A 350 g battery rides on this roof plate of a quadcopter frame, pressing with 24 N at full thrust. Measured in plan from the frame's middle, nose at negative x, the plate rests on M3 tapped posts at (±30, ±18.2) and (84, ±9.7), and on two camera cheeks tapped M3 at (-66, ±14). Nothing may stand up at those eight screws, as the battery and a camera mount lie over or beside them. Four more M3 screws at (-77.5, ±14) and (-59.7, ±14) come down through the camera mount into the cheeks. A 20 mm battery strap must pass down each side near the middle, where the side covers begin 19.8 mm from the centre line. The battery lead comes up at the tail, on the centre line. Make 3,000 a year, as light as possible; carbon and glass fibre sheet are not available.

The strap sets the shape. The plate narrows to 14.8 mm either side of the centre line over a length of 37 mm, which leaves a 5 mm slot to the side covers.

That waist also lies where the battery bends the plate most. As a point load midway between posts 60 mm apart, 24 N gives 24 × 60 / 4 = 360 N mm. On a section 29.6 mm wide and 2 mm thick that is 18 MPa, modest for phenolic laminate.

The eight flush screws have reduced 5 mm heads. Their countersinks are 0.9 mm deep and leave 1.1 mm of plate under the cone. The four camera mount screws get plain 3.2 mm holes.

A notch in the tail lets the battery lead up, and a window near the nose saves weight. Two shallow pockets, 0.6 mm deep, lie beside it. Outline, pockets and countersinks are all routed from the top.

Sharp edges on the outline would chafe the strap at the waist and the battery lead in the notch. Both its upper and lower edges are therefore broken by 0.2 mm. The upper one is cut in the same setting as the outline; for the lower one the plate is turned over.

CAD program (build123d, mm):

```python
"""Top plate."""

from build123d import *

TOP_T = 2
INSIDE_R = 1.1
OUTSIDE_R = 0.6
EDGE_BREAK = 0.2  # on the outline, above and below, where the strap and the battery lead bear
M3_CLEAR = 3.2
FLUSH_HEAD_D = 5
STANDOFF_AT = (30, 18.2)
REAR_STANDOFF_AT = (84, 9.7)
CAGE_W = 14
CAGE_TOP_X = (-77.5, -59.7)
CAGE_RAIL_X = -66
STRAP_EDGE = [(-18.6, 14.8), (18.6, 14.8)]  # the battery straps, 20 wide, pass between this waist and the panels
TOP_EDGE = [(-78.5, 5.5), (-80.6, 8.5), (-80.6, 17.4), (-66.7, 18.3), (-65.3, 17.1), (-55, 17.3), (-35.6, 18.6),
            (-34.3, 21.5), (-25, 22), *STRAP_EDGE, (25, 22), (34.3, 21.7), (37.3, 16.5), (89, 14.3),
            (92.7, 7.5), (92.5, 5.8), (82.5, 3.8)]
TOP_WINDOW = [(-55.2, 0), (-53, 3.7), (-33.3, 5.7), (-30.5, 0)]
TOP_POCKET, TOP_POCKET_DEPTH = [(-50.3, 7.6), (-35.8, 8.6), (-38.7, 14.4), (-48.3, 11.8)], 0.6


def whole(half):
    """A symmetric outline from its one half."""
    return [*half, *[(x, -y) for x, y in reversed(half) if y]]


def flipped(points):
    return [(x, -y) for x, y in reversed(points)]


def pair(x, y):
    return [(x, -y), (x, y)]


def four(x, y):
    return [*pair(-x, y), *pair(x, y)]


def shape(points, plane=Plane.XY, convex=0, concave=0, special=None):
    """A polygon on a plane, with radii at its convex and concave corners; special: {corner: radius}."""
    ring = list(zip(points, points[1:] + points[:1]))
    if sum(a[0] * b[1] - a[1] * b[0] for a, b in ring) < 0:
        points = points[::-1]
    radii = []
    for a, b, c in zip(points[-1:] + points, points, points[1:] + points[:1]):
        turn = (b[0] - a[0]) * (c[1] - b[1]) - (b[1] - a[1]) * (c[0] - b[0])
        radii.append((special or {}).get(b, convex if turn > 0 else concave) if abs(turn) > 1e-6 else 0)
    with BuildSketch(plane) as sketch:
        with BuildLine():
            FilletPolyline(*points, radius=radii, close=True) if any(radii) else Polyline(*points, close=True)
        make_face()
    return sketch.sketch


def routed(points, special=None):
    return shape(points, convex=OUTSIDE_R, concave=INSIDE_R, special=special)


def window(points, plane=Plane.XY):
    return shape(points, plane, convex=INSIDE_R)


STANDOFFS = four(*STANDOFF_AT)
REAR_STANDOFFS = pair(*REAR_STANDOFF_AT)
CAGE_TOP = [at for x in CAGE_TOP_X for at in pair(x, CAGE_W)]
CAGE_RAILS = pair(CAGE_RAIL_X, CAGE_W)
FLUSH_HEADS = STANDOFFS + REAR_STANDOFFS + CAGE_RAILS

with BuildPart() as plate:
    extrude(routed(whole(TOP_EDGE)), TOP_T)
    chamfer([edge for face in plate.faces().filter_by(Plane.XY) for edge in face.edges()], EDGE_BREAK)
    extrude(window(whole(TOP_WINDOW)), TOP_T, mode=Mode.SUBTRACT)
    for pocket in (TOP_POCKET, flipped(TOP_POCKET)):
        extrude(window(pocket, Plane.XY.offset(TOP_T)), -TOP_POCKET_DEPTH, mode=Mode.SUBTRACT)
    with Locations(*CAGE_TOP):
        Hole(M3_CLEAR / 2)
    with Locations(*[(x, y, TOP_T) for x, y in FLUSH_HEADS]):
        CounterSinkHole(M3_CLEAR / 2, FLUSH_HEAD_D / 2, counter_sink_angle=90)

result = plate.part
```
